At both ends of a linear axis, a thin steel sealing strip has to be held down across its full width. The strip is 110 mm wide and 0.1 mm thick, and ends level with the body.

Measure from the body's end, inward. The strip lies in a recess 110.8 mm wide, whose rims stand 0.4 mm above its face. Under it, the bearing housing has two M4 threads, 9 mm in and 40 mm either side of the middle. In the worst overrun the carriage's cover comes to 20 mm from the end, low enough to strike anything there. Outward, at the drive end, there are 2 mm before the next plate.

The strip is never taut, but it must not creep, and no air should pass under its end. At one end it is shifted to set its slack before it is held. The place is in full view in a clean room and is wiped with alcohol. 1,200 a year.

A flat bar is enough, provided it is stiff between its screws, which are 80 mm apart. I take 3 mm stainless 304: it stands up to alcohol without a coating that could flake. It is laser-cut, then drilled and countersunk in a jig, tumbled and passivated.

The bar is 110 mm long, the strip's full width, and drops between the recess's rims with 0.4 mm at each end. It therefore presses on the strip and not on the rims.

It is 20 mm wide with the screws on its centreline, so it reaches from 1 mm outside the body's end to 19 mm inside. That covers the strip's cut edge and still leaves 1 mm to the carriage's cover after the worst overrun.

The M4 screws are countersunk, and 3 mm of thickness lets their heads finish flush. A cloth then passes over them without catching. The corners have a 2 mm radius.

The part in OpenSCAD (millimetres):

```openscad
// Strip clamp. Its underside lies on z = 0; y = 0 is the line of its screws, 9 mm inside the body's end.

$fn = 96;

CLEAR = [[3, 3.4], [4, 4.5], [5, 5.5], [6, 6.6]];
COUNTERSINK = 9;  // ISO 10642 M4
TOP_M = 4;
CLAMP_SCREW_X = 40;
STRIP_W = 110;
CLAMP_W = 20;
CLAMP_T = 3;
CLAMP_R = 2;
SIDES = [-1, 1];
eps = 0.01;

module rounded_rectangle(w, h, r) {
    offset(r = r)
        square([w - 2 * r, h - 2 * r], center = true);
}

// 90 degree countersink, its top at z = 0
module countersunk_hole(d, head_d, depth) {
    sink = (head_d - d) / 2;
    translate([0, 0, -depth - eps])
        cylinder(h = depth + eps, d = d);
    translate([0, 0, -sink])
        cylinder(h = sink + eps, r1 = d / 2, r2 = head_d / 2 + eps);
}

module clamp() {
    difference() {
        linear_extrude(CLAMP_T)
            rounded_rectangle(STRIP_W, CLAMP_W, CLAMP_R);
        for (s = SIDES)
            translate([s * CLAMP_SCREW_X, 0, CLAMP_T])
                countersunk_hole(lookup(TOP_M, CLEAR), COUNTERSINK, CLAMP_T);
    }
}

clamp();
```
